A satellite antenna with a built-in compass rides on a thin mast above a drone. We need the piece between them. Datum: the top of the mast, a 4 mm rod. One side of the rod has a flat, 0.5 mm deep, that runs 9 mm down.

The antenna weighs 36 g. Its underside is flat over a 54 mm circle and has no holes or threads. It must sit level, and its heading must come back the same whenever it is taken off and refitted, because the compass is calibrated to the aircraft. The piece itself must not be magnetic. The antenna's lead is tied to the rod from 25 mm down, so stay above that.

Vibration from the rotors never stops in flight, and spray reaches this height. Two to an aircraft: 600 a year.

The antenna offers no threads, so it has to be bonded, and the joint that opens must be at the rod. I turn a small table with a stem from 6061-T6, which is not magnetic, and anodise it black.

The table is 32 mm across and 2 mm thick, which gives 800 mm² of bond for 36 g. The stem below is 10 mm across and widens to 14 under the table.

A blind 4.1 mm bore goes over the rod for 9 mm, the length of the flat, and stops on the rod's end, so the height repeats. An M3 set screw enters 4.5 mm down, in the middle of the flat. It holds the seat and turns it to the same heading each time. Medium threadlocker, fresh at each fitting, keeps it from shaking loose. The screw must be A4 stainless: plain steel is magnetic, and here it would sit 7.5 mm under the antenna and rust in the spray. The stem leaves 3.5 mm between flat and surface, so a 3 mm screw ends up inside it and catches nothing.

CAD program (CadQuery, mm):

```python
"""Antenna seat, upright as fitted. z = 0 is the foot of the mast; the mast's top, the brief's datum, is at z = 157. The rod's flat faces +y."""

import cadquery as cq

MAST_D = 4
MAST_TO = 157
SEAT_TOP, SEAT_SCREW_Z = 160, 152.5
SEAT_OUTSIDE = [(4.5, 148), (5, 148.5), (5, 156), (7, 158), (16, 158), (16, SEAT_TOP)]
PUCK_D = 62

mast_bore = cq.Workplane("XY").circle((MAST_D + 0.1) / 2).extrude(MAST_TO)
screw_hole = cq.Workplane("XZ", origin=(0, 0, SEAT_SCREW_Z)).circle(3 / 2).extrude(-PUCK_D)

seat = (
    cq.Workplane("XZ")
    .polyline([(0, SEAT_OUTSIDE[0][1]), *SEAT_OUTSIDE, (0, SEAT_TOP)])
    .close()
    .revolve(360, (0, 0), (0, 1))
    .cut(mast_bore)
    .cut(screw_hole)
)

result = seat
```
